An AGV lifts its load by turning a cross shaft through 97 degrees. Design the gear on that shaft.

The driving pinion has 18 teeth of module 2.5 at 20 degrees, and its axis is 90 mm from the shaft's. Its teeth lie from 70 to 97 mm left of the vehicle's centre plane. The pinion's bracket has a fixed face at 68 mm and its bearing housing one at 98 mm, both beside the gear's rim. Near the shaft itself there is free length toward the centre.

The shaft is 36 mm with a DIN 6885 key, 10 × 8 × 40 mm, standing 3 mm proud from 53.5 to 93.5 mm left of the centre plane. It has no shoulder there, so the gear must hold its own place lengthwise.

Lifting takes 256 N m at the shaft, with peaks of 495 N m. The teeth are greased, indoors. 300 a year.

Centres of 90 mm with 18 teeth leave 54 for the gear, a ratio of three.

The face is 25 mm wide and lies inside the pinion's 27, 3 mm clear of the bracket and 2 mm clear of the housing. At the 495 N m peak the teeth carry 495/0.0675 = 7.3 kN. That is about 290 MPa at the root, so I use 42CrMo4 with induction-hardened teeth.

The key needs more length than the teeth do. A 58 mm hub makes the gear 45 mm long and covers the whole key. Over its 30 mm of straight flank the key sees about 160 MPa while lifting and 305 at peak.

An M6 set screw in the hub, 36 mm from the toothed face, presses on the key and keeps the gear from sliding.

The blank is turned, hobbed and broached, and its bore is ground after hardening. Six 22 mm holes take out about 0.45 kg and leave a 9 mm rim under the teeth.

The model, in FreeCAD:

```python
"""Lift gear. z = 0 is its toothed face, 96 mm left of the vehicle's centre plane; z runs along the shaft toward that plane."""

import FreeCAD as App
import Part
from FreeCAD import Vector
from math import acos, cos, degrees, radians, sin, tan

LEAD_IN = 0.5
SHAFT_D = 36
MODULE, BACKLASH = 2.5, 0.15
LIFT_TEETH = (18, 54)
GEAR_FACE = 25
GEAR_HUB = (58, 45)
GEAR_HOLES = (22, 88)
GEAR_SCREW_Z = 36
KEYS = {16: (5, 5, 3, 2.3), 20: (6, 6, 3.5, 2.8), 32: (10, 8, 5, 3.3), 36: (10, 8, 5, 3.3)}  # DIN 6885 by shaft: width, height, depth in shaft and hub


def polar(radius, angle):
    return Vector(radius * cos(radians(angle)), radius * sin(radians(angle)), 0)


def circle_of(diameter, count, first=0):
    return [polar(diameter / 2, first + 360 * k / count) for k in range(count)]


def keyed_bore(bore, length):
    width, depth = KEYS[bore][0], KEYS[bore][3]
    keyway = Part.makeBox(bore / 2 + depth, width, length, Vector(0, -width / 2, 0))
    return Part.makeCylinder(bore / 2, length).fuse(keyway)


def teeth(count):
    """Involute outline, 20 degrees, with a tooth on +x."""
    pitch = MODULE * count / 2
    base, tip, root = pitch * cos(radians(20)), pitch + MODULE, pitch - 1.25 * MODULE
    involute = lambda r: degrees(tan(acos(base / r)) - acos(base / r))
    half = lambda r: 90 / count - degrees(BACKLASH / 2 / pitch) + involute(pitch) - involute(r)
    foot, step = max(base, root), 360 / count
    edges = []
    for k in range(count):
        mid = k * step
        rise = [polar(r, mid - half(r)) for r in (foot, pitch, tip)]
        fall = [polar(r, mid + half(r)) for r in (tip, pitch, foot)]
        gap = [polar(root, mid + half(foot)), polar(root, mid + step - half(foot))]
        if foot > root:
            edges.append(Part.LineSegment(polar(root, mid - half(foot)), rise[0]).toShape())
        edges.append(Part.Arc(*rise).toShape())
        edges.append(Part.LineSegment(rise[-1], fall[0]).toShape())
        edges.append(Part.Arc(*fall).toShape())
        if foot > root:
            edges.append(Part.LineSegment(fall[-1], gap[0]).toShape())
        edges.append(Part.LineSegment(*gap).toShape())
    return Part.Face(Part.Wire(edges))


gear = teeth(LIFT_TEETH[1]).extrude(Vector(0, 0, GEAR_FACE))
gear = gear.fuse(Part.makeCylinder(GEAR_HUB[0] / 2, GEAR_HUB[1])).removeSplitter()

gear = gear.cut(keyed_bore(SHAFT_D, GEAR_HUB[1]))
gear = gear.cut(Part.makeCone(SHAFT_D / 2 + LEAD_IN, SHAFT_D / 2, LEAD_IN))
gear = gear.cut(Part.makeCone(SHAFT_D / 2, SHAFT_D / 2 + LEAD_IN, LEAD_IN, Vector(0, 0, GEAR_HUB[1] - LEAD_IN)))

for centre in circle_of(GEAR_HOLES[1], 6, 30):
    gear = gear.cut(Part.makeCylinder(GEAR_HOLES[0] / 2, GEAR_FACE, centre))

# Set screw hole, from the bore out through the keyway and the hub
gear = gear.cut(Part.makeCylinder(3, GEAR_HUB[0], Vector(0, 0, GEAR_SCREW_Z), Vector(1, 0, 0)))

result = gear.removeSplitter()
Part.show(result)
```
